- Arm of a small scissor lift; two per toy, 60,000 a year.
- All positions lie on one straight line from the lower pivot.
- 0 mm: turns on a fixed disc, 15 mm across and 2.5 mm thick.
- 42 mm: a cross-brace to the opposite arm ends here in a tab 24 mm long, along the line, and 2.5 mm thick.
- 94.5 mm: a flat pin of 6 × 4 mm section joins it to a second arm, which moves 0.2 mm beside it.
- 123.5 mm: a round peg, 6.5 mm across.
- In its lowest position it rests on an edge that lies 25 mm along and 8 mm below the line.
- Worst load: 20 N at the peg, nearly square to the arm, when the lift is forced against its upper stop.
- Turns 24° by hand power, indoors.

A flat arm beside another flat arm suits sheet stock: 2.5 mm MDF, laser-cut, which also places all the holes in one pass.

The resting edge sets the lower side 8 mm from the line, so the arm is 16 mm deep and symmetrical and works on either side. Round the 15.4 mm bearing eye it widens to 23 mm, which leaves 3.8 mm of wall.

The pin's corners span 7.2 mm, so its hole is 7.6 mm. The peg's is 7.0 mm. The brace's slot lies along the arm, where it costs little depth.

The peg load bends the arm most at the crossing: 20 N × 29 mm = 580 N·mm. With the hole taken out, the section modulus is 95 mm³, and the stress is 6 MPa.

Six cross slits, 9.5 × 2 mm, sit between brace and crossing and leave 3.25 mm at each edge, where the stress is also about 6 MPa.

The model, in CadQuery:

```python
"""Long arm."""

import cadquery as cq

THIN = 2.5
PLAY = 0.2  # a slot is this much larger than its tab
LONG_TAB = 24.0
PIN_HOLE = 7.6
LONG_LOWER = 94.5
LONG_UPPER = 29.0
ARM_WIDE, EYE_R, DISC_D, DISC_PLAY = 16.0, 11.5, 15.0, 0.4
SLITS, SLIT_FROM, SLIT_PITCH, SLIT_LONG, SLIT_WIDE = 6, 64.0, 4.1, 9.5, 2.0
BRACE_AT = 42.0
PEG_HOLE = 7.0


def arm_blank(length):
    """An arm with its large eye at the origin."""
    base = cq.Workplane("XY", origin=(0, 0, -THIN / 2))
    bar = base.center(length / 2, 0).slot2D(length + ARM_WIDE, ARM_WIDE).extrude(THIN)
    return (
        base.circle(EYE_R)
        .extrude(THIN)
        .union(bar)
        .edges("|Z")
        .filter(lambda e: 1 < e.Center().x < EYE_R and abs(e.Center().y) > 1)
        .fillet(10)
        .faces(">Z")
        .workplane(origin=(0, 0, 0))
        .hole(DISC_D + DISC_PLAY)
    )


arm = (
    arm_blank(LONG_LOWER + LONG_UPPER)
    .pushPoints([(LONG_LOWER, 0)])
    .hole(PIN_HOLE)
    .pushPoints([(LONG_LOWER + LONG_UPPER, 0)])
    .hole(PEG_HOLE)
    .pushPoints([(BRACE_AT, 0)])
    .rect(LONG_TAB + PLAY, THIN + PLAY)
    .cutThruAll()
    .pushPoints([(SLIT_FROM + k * SLIT_PITCH, 0) for k in range(SLITS)])
    .slot2D(SLIT_LONG, SLIT_WIDE, 90)
    .cutThruAll()
)

result = arm
```
